The outer arms of a robot gripper are bare metal bars. Where a hand may touch their outer edge, it should meet a smooth surface. This part covers that edge.

- Edge of the bar: flat and 12 mm wide. Distances run along it from the arm's pivot.
- Two holes in the edge, 3 mm wide and 4.5 mm deep, at 17 and 38 mm.
- The gripper's body needs the first 10 mm free, and the finger's knuckle everything beyond 47 mm.
- No load but a hand's touch and the arm's own motion, about 2 s for a full stroke.
- Indoors, wiped clean.
- It goes on by hand without tools and must not rattle.
- Both arms take the same part: 1,000 a year.

Two holes and no real load suggest a small moulding that simply pushes in. ABS is tough enough for pegs that are pressed home once, and its moulded face needs no finishing.

The cover is a strip 34 mm long, from 12 to 46 mm along the arm, which leaves 2 mm at the body's end and 1 mm at the knuckle. At 8 mm wide it stays 2 mm inside each side of the metal edge, so it can't catch on anything that passes the arm. It is 1.5 mm thick, with corners rounded to 1 mm and sides drafted by 3° to leave the mould. A sharp rim round its outer face would lie just where a hand slides over it, so the rim is rounded to 0.5 mm.

Two pegs, 2.8 mm thick and 4 mm long, stand in the 3 mm holes and stop 0.5 mm short of their floor, so the strip sits flat. Each grips its hole by three ribs along it, with 90° tips on a 3.2 mm circle. Tapered ends help them to start.

Plain round pegs of 3.1 mm wouldn't go in by hand. The metal would have to squeeze them by 3%, which takes ABS to its yield at about 45 MPa. Over 29 mm² of peg, with a friction of 0.25, that is about 330 N each, and a thumb gives about 100 N. Of the ribs, the hole crushes only 0.1 mm of each tip, 1.9 mm² in all. Even at three times the yield stress that takes about 64 N a peg, so the strip goes on with a thumb over each.

Solid pegs, twice as thick as the strip, would also leave sink marks in its face. Each has a 1.4 mm bore, 4 mm deep from its tip, which leaves a wall of 0.7 mm.

The model, in OpenSCAD:

```openscad
// Crank cover.

$fn = 96;

LEAD_IN = 0.4;
CRANK_COVER_W = 8;
CRANK_COVER_T = 1.5;
CRANK_COVER_FROM = 12;
CRANK_COVER_TO = 46;
CRANK_COVER_RIM = 0.5;  // radius round the outer face, where a hand slides over it
CRANK_COVER_CORNER = 1;
CRANK_COVER_DRAFT = 3;
PEG_D = 2.8;
PEG_L = 4;
PEG_BORE = 1.4;
PEGS_AT = [17, 38];
RIBS = 3;
RIB_TIPS_D = 3.2;  // the 3 mm holes crush the ribs' tips

RIM_STEPS = 24;

// It stands along -z, hollow and ribbed, and ends in a lead-in.
module peg(d, length) {
    tip = RIB_TIPS_D / 2;
    intersection() {
        translate([0, 0, -length])
            linear_extrude(length + 0.5)
                difference() {
                    union() {
                        circle(d = d);
                        for (i = [0 : RIBS - 1])
                            rotate(90 + i * 360 / RIBS)
                                translate([tip - 0.5, 0])
                                    polygon([[0, -0.5], [0.5, 0], [0, 0.5]]);
                    }
                    circle(d = PEG_BORE);
                }
        rotate_extrude()
            polygon([
                [0, -length],
                [tip - LEAD_IN, -length],
                [tip + LEAD_IN, 2 - length],
                [tip + LEAD_IN, 0.5],
                [0, 0.5]
            ]);
    }
}

// One corner of the plate: drafted side, then the rim's arc, tangent to side and outer face.
module corner() {
    rim_z = CRANK_COVER_T - CRANK_COVER_RIM;
    rim_x = CRANK_COVER_CORNER - rim_z * tan(CRANK_COVER_DRAFT)
            - CRANK_COVER_RIM / cos(CRANK_COVER_DRAFT);
    rotate_extrude()
        polygon(concat(
            [[0, 0], [CRANK_COVER_CORNER, 0]],
            [for (i = [0 : RIM_STEPS])
                let (a = CRANK_COVER_DRAFT + (90 - CRANK_COVER_DRAFT) * i / RIM_STEPS)
                [rim_x + CRANK_COVER_RIM * cos(a), rim_z + CRANK_COVER_RIM * sin(a)]],
            [[0, CRANK_COVER_T]]
        ));
}

module plate() {
    x = CRANK_COVER_W / 2 - CRANK_COVER_CORNER;
    hull()
        for (sx = [-x, x], y = [CRANK_COVER_FROM + CRANK_COVER_CORNER, CRANK_COVER_TO - CRANK_COVER_CORNER])
            translate([sx, y, 0])
                corner();
}

union() {
    plate();
    for (y = PEGS_AT)
        translate([0, y, 0])
            peg(PEG_D, PEG_L);
}
```
